- Sits on the roll motor of a camera gimbal and grips the cross tube that carries the camera head.
- Motor hub face is the datum: four M3 threads on a 20 mm circle, with leads coming out of a hollow shaft in the middle.
- The tube, 12 mm in diameter, lies square to the roll axis and crosses it 20 mm in front of that face.
- It must be possible to slide the tube sideways for balance, then lock it.
- The head and its arm, 0.6 kg, hang 104 mm in front of the tube. A hard landing doubles their weight, so the tube tries to turn with 1.2 N m.
- The camera head swings within 71 mm of its own axis, 104 mm in front of the tube.
- Motor torque: 0.18 N m at peak.
- Yearly quantity: 60.

The grip on the tube decides this part, since the motor's own torque is small. I mill it from 6061 flat bar, ream the 12 mm bore and then slit it.

Two rings, each 8 mm wide, stand at the ends of a 40 mm long block. An M3 screw closes each across a 2 mm slit. At 0.4 N m a screw pulls about 670 N. With friction of 0.15, the rings hold at least 2 x 0.15 x 2 x 670 x 0.006 = 2.4 N m, twice what the landing asks. Loosened, they let the tube slide.

The 24 mm gap between the rings gives access to the four motor screws in the 4 mm floor. It also lets the leads out of an 8 mm hole and over the tube.

The block is 22 mm wide, enough for the screw heads. Its nose ends 16 mm in front of the tube, 17 mm clear of the swinging head.

CAD program (FreeCAD, mm):

```python
"""Roll hub. The cross tube runs along z, through the origin; the roll motor is toward -y, with its hub face at y = -20."""

import math
import FreeCAD as App
import Part
from FreeCAD import Vector

M3_CLEAR = 3.4
LEAD_IN = 0.5
SLIT = 2
CROSS_D = 12
HUB_L, HUB_W, HUB_FOOT, HUB_NOSE, HUB_WINDOW, HUB_FLOOR, HUB_SCREW = 40, 22, 20, 16, 24, 4, 10
HUB_EDGE, LEAD_HOLE = 3, 8
AXIS_MOTOR = dict(d=42, h=22, stator=35, stack=8, base=5, hub=5.5, shaft=8, bore=6, bearing=14, base_pcd=28, hub_pcd=20)
X = Vector(1, 0, 0)
Y = Vector(0, 1, 0)


def polar(radius, angle):
    return radius * math.cos(math.radians(angle)), radius * math.sin(math.radians(angle))


def circle_of(pcd, count=4, start=45):
    return [polar(pcd / 2, start + k * 360 / count) for k in range(count)]


HUB_CHEEK_Z = (HUB_L + HUB_WINDOW) / 4

hub = Part.makeBox(HUB_W, HUB_NOSE + HUB_FOOT, HUB_L, Vector(-HUB_W / 2, -HUB_FOOT, -HUB_L / 2))
nose_edges = [e for e in hub.Edges if e.CenterOfMass.y > HUB_NOSE - 0.01 and abs(e.CenterOfMass.z) < 0.01]
hub = hub.makeFillet(HUB_EDGE, nose_edges)

hub = hub.cut(Part.makeCylinder(CROSS_D / 2, HUB_L + 2, Vector(0, 0, -HUB_L / 2 - 1)))
bore_rims = [e for e in hub.Edges if isinstance(e.Curve, Part.Circle) and len(e.Vertexes) == 1]
hub = hub.makeChamfer(LEAD_IN, bore_rims)

hub = hub.cut(Part.makeBox(HUB_W, 2 * HUB_FOOT, HUB_WINDOW, Vector(-HUB_W / 2, HUB_FLOOR - HUB_FOOT, -HUB_WINDOW / 2)))
hub = hub.cut(Part.makeBox(SLIT, HUB_NOSE, HUB_L, Vector(-SLIT / 2, 0, -HUB_L / 2)))

holes = [Part.makeCylinder(LEAD_HOLE / 2, HUB_FLOOR, Vector(0, -HUB_FOOT, 0), Y)]
for x, z in circle_of(AXIS_MOTOR["hub_pcd"]):
    holes.append(Part.makeCylinder(M3_CLEAR / 2, HUB_FLOOR, Vector(x, -HUB_FOOT, z), Y))
for side in (-1, 1):
    centre = Vector(0, HUB_SCREW, side * HUB_CHEEK_Z)
    holes.append(Part.makeCylinder(M3_CLEAR / 2, HUB_W, centre, X))
    holes.append(Part.makeCylinder(1.5, HUB_W, centre, -X))
hub = hub.cut(holes)

result = hub.removeSplitter()
Part.show(result)
```
